An upright that stiffens the rear floor of a pallet robot and holds up a shelf for its lift. Datum: x rearward from the drive axle, z up from the top of the floor plate, mm.
- Stands on an 8 mm floor plate with slots 40.6 x 8.6 at x 350 and 640.
- Meets a cross beam at x 84, 100 high, and the end wall at x 743.
- Shelf underside at z 125, from x 270 to 665. It brings about 4 kN from a shaft bearing near x 400, or from a post at x 625.
- A recess pan and its fittings need the space behind the end wall from x 665 on, above z 65.
- A 25 mm pivot pin is pushed in sideways at x 320, z 60. Two keeper screws with 10 mm heads sit at x 305 and 335, z 37, and need a straight driver.
- Indoors, dry. 300 a year.

The load presses down on the top edge, so a plate on edge does the job: 8 mm S355, laser-cut, 125 high under the shelf. Ahead of the shelf it slopes down to the beam's 100 mm. At the tail it steps down to 65 to leave the pan its room.

Two tabs, 40 long and 7 deep, drop into the floor's slots and hold the plate for welding. They end 1 mm short of the floor's underside.

Pin and keeper screws share one round window, 52 across, centred at z 48.5, between the two. The pin's top edge lies 24 mm from that centre and the screw heads reach 24 mm, so both clear by 2 mm. The window leaves 50 mm of plate above it to carry the shelf and 22 below.

The part in FreeCAD (millimetres):

```python
"""Rear spine. Runs on to the cross beam; the pivot pin goes in through its window, and so does the driver for the keeper's screws.
Drawn flat, with y as height from the ground: the top of the floor plate, the brief's z 0, is at y 40."""

import FreeCAD as App
import Part
from FreeCAD import Vector

BODY_X = 752
COVER_T = 3
FLOOR_Z = 32
WALL_X = BODY_X - COVER_T
FLOOR_T = 8
WALL_T = 6
FLOOR_TOP = FLOOR_Z + FLOOR_T
INNER_X = WALL_X - WALL_T
WEB_T = 8
TAB_L = 40
TAB_H = 7
SPINE_TABS = (350, 640)
BEAM_X = -72
BEAM_T = 12
BEAM_TOP = 140
SPINE_KNEE = 200
PAN_NOTCH = (665, 412, 105)
CASTER_H = 165
WHEEL_D = 200
AXLE_Z = WHEEL_D / 2
PIVOT_X = -320
KEEPER_SCREW = (15, -23)
SPINE_WINDOW = 52


def outline(points, thickness):
    """A plate with a closed outline; a third number rounds that corner."""
    corners = [Vector(p[0], p[1], 0) for p in points]
    plate = Part.Face(Part.makePolygon(corners + corners[:1])).extrude(Vector(0, 0, thickness))
    for x, y, radius in (p for p in points if len(p) == 3):
        middle = Vector(x, y, thickness / 2)
        edges = [e for e in plate.Edges if e.CenterOfMass.distanceToPoint(middle) < 0.001]
        plate = plate.makeFillet(radius, edges)
    return plate


def tabs(places, length=TAB_L):
    return [Part.makeBox(length, 2 * TAB_H, WEB_T, Vector(x - length / 2, FLOOR_TOP - TAB_H, 0)) for x in places]


def spine(nose):
    x, _, z = PAN_NOTCH
    plate = outline([(nose[-1][0], FLOOR_TOP), (INNER_X, FLOOR_TOP), (INNER_X, z), (x, z, 10), (x, CASTER_H), *nose], WEB_T)
    return plate.fuse(tabs(SPINE_TABS)).removeSplitter()


part = spine([(SPINE_KNEE, CASTER_H, 20), (BEAM_T - BEAM_X, BEAM_TOP)])
window = Part.makeCylinder(SPINE_WINDOW / 2, WEB_T + 2, Vector(-PIVOT_X, AXLE_Z + KEEPER_SCREW[1] / 2, -1))

result = part.cut(window)
Part.show(result)
```
